At the free end of a flipper, this wheel turns back a rubber track 75 mm wide, at about 120 rpm and under 1.8 kN, on floors with grit. The track has two rows of drive lugs inside, each 11 mm wide and 15 mm high with 32 mm between the rows, and it needs a 112 mm running diameter and guidance sideways. A bearing hub enters from one side: its sleeve is 47.95 mm in diameter and 65 mm long, and its 74 mm flange has four M5 screws on a 63 mm circle. The vehicle maker needs 240 wheels a year.

The lugs shape this wheel. Two grooves, each 15 mm wide, give a row 2 mm of play on either side, and their 78 mm floor leaves 2 mm under the lugs. The 28 mm rib between the grooves runs between the rows and keeps the track from wandering. Outer rims of 6 mm make the wheel 70 mm wide, a little less than the track.

I use cast PA6, which is light and runs quietly against rubber. For 240 a year it is turned from bar; a mould for so thick a wheel wouldn't pay.

The bearings sit in the separate hub, so the nylon needs only a 48 mm bore. A lip of 42 mm bore at the far end covers the sleeve's end, with 0.5 mm to spare. The M5 threads are 14 mm deep, since nylon threads need length, and keep 5 mm of material to both the bore and the groove's floor.

The model, in FreeCAD:

```python
"""Tip wheel."""

import math
import FreeCAD as App
import Part
from FreeCAD import Vector

WHEEL_D, TIP_D = 228, 112
PITCH = {3: 0.5, 4: 0.7, 5: 0.8, 6: 1, 8: 1.25, 10: 1.5}
TAP_DRILL = {3: 2.5, 4: 3.3, 5: 4.2, 6: 5, 8: 6.8, 10: 8.5}
GUIDE_W, GUIDE_PLAY = 28, 2  # every sprocket and tip wheel has a rib between the two rows of drive lugs, which guides the track
FLIPPER_TOOTH_W = 11
SMALL_D = 42
WHEEL_BORE = 48
WHEEL_THREAD = (5, 14)
TIP_W, TIP_GROOVE_D, TIP_SEAT = 70, 78, (5, 66)  # the bearings lie between the seat's ends
TIP_GROOVE = FLIPPER_TOOTH_W + 2 * GUIDE_PLAY
TIP_GROOVES = [(TIP_W - GUIDE_W) / 2 - TIP_GROOVE, (TIP_W + GUIDE_W) / 2]
TIP_OUTSIDE = [(TIP_D, 0, 1), (TIP_D, TIP_W, 1)]
TIP_BORE = [(SMALL_D, 0, 0.6), (SMALL_D, TIP_SEAT[0] - 0.5), (WHEEL_BORE, TIP_SEAT[0] - 0.5), (WHEEL_BORE, TIP_W, 0.6)]
TIP_HUB_PCD = 63


def circle_of(pcd, count, start=0):
    """Points of a bolt circle."""
    return [(pcd / 2 * math.cos(a), pcd / 2 * math.sin(a)) for a in (math.radians(start + 360 * k / count) for k in range(count))]


TIP_HUB_SCREWS = circle_of(TIP_HUB_PCD, 4, 45)


def contour(corners, inside=False):
    """A turned outline in the XZ plane, from corners (diameter, z, chamfer) that run from one end face to the other."""
    way = 1 if inside else -1
    points = [Vector(c[0] / 2, 0, c[1]) for c in corners]
    points = [points[0] + Vector(way, 0, 0), *points, points[-1] + Vector(way, 0, 0)]
    line = []
    for corner, before, here, after in zip(corners, points, points[1:], points[2:]):
        line += [here + (other - here).normalize() * corner[2] for other in (before, after)] if len(corner) > 2 else [here]
    return line


def half_section(outside, bore):
    """The face that a turned piece is revolved from."""
    points = contour(outside) + contour(bore, True)[::-1]
    return Part.Face(Part.makePolygon(points + points[:1]))


def tapped(size, depth):
    """A blind tapped hole below z = 0: the thread, and three pitches more of its core hole."""
    core_depth = depth + 3 * PITCH[size]
    thread = Part.makeCylinder(size / 2, depth, Vector(0, 0, -depth))
    core = Part.makeCylinder(TAP_DRILL[size] / 2, core_depth, Vector(0, 0, -core_depth))
    return thread.fuse(core).removeSplitter()


def groove(floor, start, width):
    """The room of a groove round a shaft along z."""
    base = Vector(0, 0, start)
    return Part.makeCylinder(WHEEL_D, width, base).cut(Part.makeCylinder(floor / 2, width, base))


wheel = half_section(TIP_OUTSIDE, TIP_BORE).revolve(Vector(0, 0, 0), Vector(0, 0, 1), 360)
for start in TIP_GROOVES:  # they guide the drive lugs
    wheel = wheel.cut(groove(TIP_GROOVE_D, start, TIP_GROOVE))
for x, y in TIP_HUB_SCREWS:
    wheel = wheel.cut(tapped(*WHEEL_THREAD).translated(Vector(x, y, TIP_W)))

result = wheel
Part.show(result)
```
